A wire feeder rides on a deck above a robot's elbow. This part is the deck's rear support. The datum is the centre of a machined pad on the elbow.

- Pad: 84 mm along the arm and 120 mm across, with four M6 threads 50 mm apart along and 56 mm across.
- Deck: its underside is 41 mm above the pad. Its four 6.6 mm holes lie 16 mm fore and aft and 66 mm to either side. Nuts go on from below.
- Two cables, 16 and 10 mm thick, run along the arm between pad and deck, centred 22 mm up and within 21 mm of the middle.
- Load: 400 N in any direction, acting 118 mm above the deck's underside. The deck's other support, 364 mm ahead, keeps it from pitching.
- Make 200 a year, for a dusty shop with spatter.

The cables need a way through the middle, so the support becomes a hat section, open along the arm: a floor on the pad, two upright sides and two wings under the deck. It is laser-cut from 4 mm S235 and takes four bends.

The sides stand 92 mm apart between their middles. This leaves a tunnel 88 mm wide and 37 mm high. The M6 heads on the floor end 4 mm below the thicker cable. The wings reach 30 mm outward, and their nuts can be reached from the sides.

The part is 76 mm long along the arm. A sideways push is the worst case: 400 × 118 / 132 = 358 N lifts one wing and presses the other. The screws sit 20 mm out from the side's middle, and half the push bends each side over 37 mm. The lower bend sees (358 × 20 + 200 × 37) / 203 = 72 MPa. On the lifted side the floor sees more at its own screws, 38 mm in from the wing's. Two holes leave it a section modulus of 62.8 × 4² / 6 = 167 mm³, so it bears (358 × 38 + 200 × 37) / 167 = 126 MPa, just over half of S235's yield.

The model, in CadQuery:

```python
"""Rear saddle. x runs along the arm and y up, from the elbow's axis; the pad's centre is at (72, 270, 0)."""

import cadquery as cq

CLEAR = {3: 3.4, 4: 4.5, 5: 5.5, 6: 6.6, 8: 9, 10: 11, 12: 13.5, 20: 22, 25: 25.5}


def corners(a, b, at=(0, 0)):
    return [(at[0] + i * a / 2, at[1] + j * b / 2) for i, j in ((1, 1), (-1, 1), (-1, -1), (1, -1))]


ELBOW_PAD = 270
SADDLE_SCREWS = corners(50, 56, (72, 0))
BOX_Y = (332, 526)
DECK_T = 6
SHIM_T = 15
SADDLE_T = 4
DECK_LEVEL = BOX_Y[0] - SHIM_T - DECK_T
SADDLE_W = 76
SADDLE_SPAN = 92
SADDLE_WING = 30
WING_Z = SADDLE_SPAN / 2 + 20
DECK_SCREWS = [(x, s * WING_Z) for x in (56, 88) for s in (-1, 1)]

level = ELBOW_PAD
x = 72
width = SADDLE_W
foot_holes = SADDLE_SCREWS
screw = 6
wing_holes = DECK_SCREWS

side, tip = SADDLE_SPAN / 2, SADDLE_SPAN / 2 + SADDLE_WING
inner, outer = side - SADDLE_T / 2, side + SADDLE_T / 2
pad_top, wing_bottom = level + SADDLE_T, DECK_LEVEL - SADDLE_T

# Folded sheet, with sharp bends at first
piece = (
    cq.Workplane("YZ")
    .workplane(offset=x - width / 2)
    .polyline([
        (DECK_LEVEL, -tip), (DECK_LEVEL, -inner), (pad_top, -inner),
        (pad_top, inner), (DECK_LEVEL, inner), (DECK_LEVEL, tip),
        (wing_bottom, tip), (wing_bottom, outer), (level, outer),
        (level, -outer), (wing_bottom, -outer), (wing_bottom, -tip),
    ])
    .close()
    .extrude(width)
)

# Inside of the bends, then outside
piece = (
    piece.edges("|X")
    .filter(lambda e: abs(e.Center().z) < outer + 1 and level + 1 < e.Center().y < DECK_LEVEL - 1)
    .fillet(SADDLE_T)
)
piece = (
    piece.edges("|X")
    .filter(lambda e: abs(e.Center().z) < outer + 1 and not level + 1 < e.Center().y < DECK_LEVEL - 1)
    .fillet(2 * SADDLE_T)
)

# Screw holes in the pad and the wings
foot_bores = cq.Workplane("XZ").pushPoints(foot_holes).circle(CLEAR[screw] / 2).extrude(-DECK_LEVEL)
wing_bores = cq.Workplane("XZ").pushPoints(wing_holes).circle(CLEAR[6] / 2).extrude(-DECK_LEVEL)

result = piece.cut(foot_bores).cut(wing_bores)
```
